- The fixed axle of a tilting motor cradle on a drone.
- It is held between two plywood posts. With a washer on each post's inner face, 45 mm is left between the washers.
- An M2.5 screw comes through each post and reaches 6 mm into the pin's end. The pin must not turn with the cradle.
- Two brass bushes, bore 4.0 mm and 6.6 mm long, turn on it, each starting 0.25 mm from a washer. They tilt 30° each way.
- Load: 10 N on each bush in a hard landing.
- Damp grass, no greasing.
- 50 a year.

Clamping the pin at both ends keeps all motion in the bushes, so the pin is as long as the gap, 45 mm, and has a thread in each end. Stainless 303 resists the damp and machines well, which helps with small taps.

The outside is turned, then ground to 3.96 mm, for 0.04 mm of play in the bushes. It keeps one diameter throughout, so the bushes slide on from either end.

Each end is drilled 9.5 mm deep and threaded for 8, so the screw's 6 mm never reach the bottom before the post is clamped. That leaves a wall of 0.73 mm outside the thread. The bush's load acts about 3.5 mm from the end, and 10 x 3.5 / 5.1 is only 7 MPa there. Chamfers of 0.3 mm spare the bushes when the pin goes in.

The model, in FreeCAD:

```python
"""Pivot pin. Stands fast between the posts: only the bushes turn on it."""

import math
import FreeCAD as App
import Part
from FreeCAD import Vector

PLY = 3  # thickness of each post
EDGE = 0.3  # chamfer on turned ends
STRIP_END = 199
FRONT_END = 251
PIN_D = 3.96
POST_X = (STRIP_END, FRONT_END - PLY)
PIN_SCREW = 2.5
PIN_CORE = 2.05
PIN_THREAD, PIN_DRILL = 8, 9.5
PIN_WASHER_T = 0.5
PIN_L = POST_X[1] - POST_X[0] - PLY - 2 * PIN_WASHER_T


def drill_point(d):
    return d / 2 / math.tan(math.radians(59))


def drilled(d, depth):
    """What a twist drill takes out, going up from z = 0."""
    hole = Part.makeCylinder(d / 2, depth)
    point = Part.makeCone(d / 2, 0, drill_point(d), Vector(0, 0, depth))
    return hole.fuse(point)


pilot = drilled(PIN_CORE, PIN_DRILL)
pin = Part.makeCylinder(PIN_D / 2, PIN_L)
pin = pin.makeChamfer(EDGE, [e for e in pin.Edges if isinstance(e.Curve, Part.Circle)])
bore = pilot.fuse(Part.makeCylinder(PIN_SCREW / 2, PIN_THREAD)).removeSplitter()  # M2.5
pin = pin.cut(bore)
pin = pin.cut(bore.rotated(Vector(0, 0, PIN_L / 2), Vector(1, 0, 0), 180))

result = pin.removeSplitter()
Part.show(result)
```
